Payloads for a carrier robot stand on two round tubes of 20 mm diameter. Each tube lies along a bar of the robot's frame, and a hole in its underside fits an 8 mm pin. Your part stands on that bar and keeps the payload from sliding along it.

The bar is rectangular steel tube, 30 mm wide and 20 mm high with a 2 mm wall. Its top face is the datum. Inside the payload's tube there is room up to 12 mm above it.

People lower the payload by hand, often without seeing the hole. At the wheels' full pull the payload pushes with 670 N, and one pin may have to take all of it. It is outdoors all its life. Two per robot make 40 a year.

A pin on a 2 mm wall would lean under a side load, so this one has a shank that passes through the whole bar and is held in both walls. It is turned from S235, which brazes well into the steel tube.

The head is 8 mm in diameter and 7 mm high. A 1.5 mm chamfer leads it into a hole that nobody sees. The shank is 5.9 mm in diameter and 20 mm long. In a 6 mm hole that leaves a gap for the braze, and the step to 8 mm sets the height on the bar's top face.

The worst load acts at the top of the straight part, 5.5 mm up: 670 × 5.5 / 20.2 mm³ = 183 MPa in the shank, below the steel's 235. In use the tube's wall touches lower down.

CAD program (FreeCAD, mm):

```python
"""Locating pin."""

import FreeCAD as App
import Part
from FreeCAD import Vector

TUBE_H = 20
PEG_D, PEG_H, PEG_SHANK = 8, 7, 6


def half_section(*points):
    """Half the section of a round piece, from (radius, z); a third number chamfers that corner."""
    outline = []
    for i, p in enumerate(points):
        corner = Vector(p[0], 0, p[1])
        if len(p) == 3:
            for q in (points[i - 1], points[(i + 1) % len(points)]):
                along = Vector(q[0], 0, q[1]) - corner
                along.normalize()
                outline.append(corner + along * p[2])
        else:
            outline.append(corner)
    return Part.Face(Part.makePolygon(outline + [outline[0]]))


r = PEG_SHANK / 2 - 0.05
section = half_section((0, -TUBE_H), (r, -TUBE_H, 0.5), (r, 0), (PEG_D / 2, 0), (PEG_D / 2, PEG_H, 1.5), (0, PEG_H))
result = section.revolve(Vector(0, 0, 0), Vector(0, 0, 1), 360)

Part.show(result)
```
